- A clear pane over the three volume digits of a hand-held pipette. It keeps wiping liquid and dirt off the dials.
- It lies in a recess of the handle's cover, 10.5 mm wide and 37.4 mm high, whose top edge is arched by 1.8 mm. Heights are from the recess's lower edge.
- The cover's curved outside lies 1.3 mm in front of the recess's floor at the middle and 0.9 mm at the long edges.
- Two slots, 4.4 mm wide and 1.5 mm high, go through the floor at 1.7 and 35.1 mm. They open into free space 3.5 mm behind it. At the upper slot this space ends at the drum of the tens dial, which turns 4.2 mm behind the floor at its nearest.
- Digits are read at 8.2, 18.7 and 29.2 mm. A 9.6 × 4.6 mm adhesive label goes on the front at 2.9 mm.
- Fitted once, from the front, without tools showing. Wiped with 70% ethanol at 15 to 40 °C.
- 5,000 are needed a year.

PC is clear and tough enough for a snap, and a polished cavity gives the pane its optical faces without later work.

- The pane is 10.2 mm wide, 37.1 mm high and 1.2 mm thick, so it has 0.15 mm of play all round and lies 0.1 mm below the cover at the middle.
- At the long edges the flat pane would stand about 0.3 mm above the curved cover. A 0.25 mm chamfer round the front takes that edge away.
- Two legs, 4 mm wide and 1.1 mm thick, pass through the slots, and their 0.32 mm barbs catch behind the floor. Going in, a leg bends about 0.3 mm over 3.5 mm: 1.5 × 1.1 × 0.3 / 3.5² = 4% strain, once. PC yields near 6%.
- That sum leaves out the legs' roots. A sharp corner there would at least double the strain, to 8% or more, and a leg could crack as it goes in. So each leg has a 0.5 mm radius at its outer root, which brings the strain to about 1.3 × 4 = 5%.
- The cover's designer is asked for a 0.6 mm chamfer on the outer edge of both slots, to clear this radius. Without it the pane can't lie flat on the floor.
- The legs stand at the two ends, clear of all three digits.
- The barbs' lead-in is 0.45 mm long, so the legs end 3.95 mm behind the floor and the upper one clears the tens dial by 0.25 mm. A gentler lead-in of 0.65 mm would leave only 0.05 mm, which moulding can use up.

The model, in build123d:

```python
"""Window. Z is up and the front faces -Y. The recess's lower edge is at Z = 138.85, its floor at Y = -13.4."""

from build123d import *

PANE_W, PANE_T, PANE_Y, PANE_Z = 10.2, 1.2, -13.4, (139, 175.5)
PANE_LEGS, PANE_CATCH = ((139.8, -1), (174.7, 1)), -9.9


def across(outline, width, x=0):
    """A prism along X from (y, z) corners."""
    with BuildPart() as body:
        with BuildSketch(Plane.YZ.offset(x)):
            Polygon(*outline, align=None)
        extrude(amount=width / 2, both=True)
    return body.part


def pane_outline(gap=0):
    low, high = PANE_Z[0] - gap, PANE_Z[1] + gap
    half = PANE_W / 2 + gap
    with BuildSketch(Plane.XZ.offset(-PANE_Y)) as outline:
        with BuildLine():
            Polyline((-half, high - 1.2), (-half, low), (half, low), (half, high - 1.2))
            ThreePointArc((half, high - 1.2), (0, high + 0.6), (-half, high - 1.2))
        make_face()
        fillet(outline.vertices(), 0.8 + gap)
    return outline.sketch


with BuildPart() as part:
    extrude(pane_outline(), amount=PANE_T, dir=(0, -1, 0))
    chamfer(part.edges().group_by(Axis.Y)[0], 0.25)
    for z, way in PANE_LEGS:  # snap legs
        leg = [(PANE_Y, 0), (PANE_CATCH, 0), (PANE_CATCH, 0.32), (PANE_CATCH + 0.45, 0), (PANE_CATCH + 0.45, -1.1), (PANE_Y, -1.1)]
        add(across([(y, z + way * out) for y, out in leg], 4))
        fillet(part.edges().sort_by_distance((0, PANE_Y, z))[0], 0.5)  # the outer root, which is stretched as the leg goes in

result = part.part
```
